A tracked carrier weighing 12.7 kN loaded has a central box 400 mm wide, which must be joined to a track frame on each side. This member carries the box on its top face, 218 mm above the floor, passes through each frame's inner wall at 306 to 312 mm from the machine's centreline, and ends at the outer walls, whose inner faces are 828 mm apart; the tracks' middles are 363 mm from the centreline. It lies midway between road wheels 154 mm in diameter, 216 mm apart and with centres 110 mm up, must leave 120 mm clear to the ground, and, with two used per machine, 600 are needed a year.

I let the two members carry everything, so each end takes a quarter of 12.7 kN, or 3.2 kN. The ground pushes up at the track's middle, 163 mm outside the box wall, and bends the member with about 520 N m there. Square tube of 50 x 50 x 3 mm in S355 sees about 65 MPa, which leaves room for the jolts of rough ground. A closed section also resists the twist when one track climbs over a stone.

The flat top gives the box a seat to weld to. The underside is 168 mm above the floor, and the nearest wheel rim is about 26 mm away.

One length of 828 mm runs from outer wall to outer wall, so each frame is held at both its walls. Both ends are sawn square and butt against the plates. It needs no holes or other machining.

The model, in build123d:

```python
"""Cross member, drawn along X. The origin is at its middle, on the machine's centreline and 193 mm above the floor."""

from build123d import *

TRACK_Y = 363
PLATE_GAP = 102
PLATE_IN = PLATE_GAP / 2
CROSS = 50
CROSS_WALL = 3
CROSS_R = 5
CROSS_L = 2 * (TRACK_Y + PLATE_IN)
w = CROSS
h = CROSS
wall = CROSS_WALL
r = CROSS_R
length = CROSS_L

with BuildPart() as part:
    with BuildSketch(Plane.YZ):
        RectangleRounded(w, h, r)
        RectangleRounded(w - 2 * wall, h - 2 * wall, r - wall, mode=Mode.SUBTRACT)
    extrude(amount=length / 2, both=True)

result = part.part
```
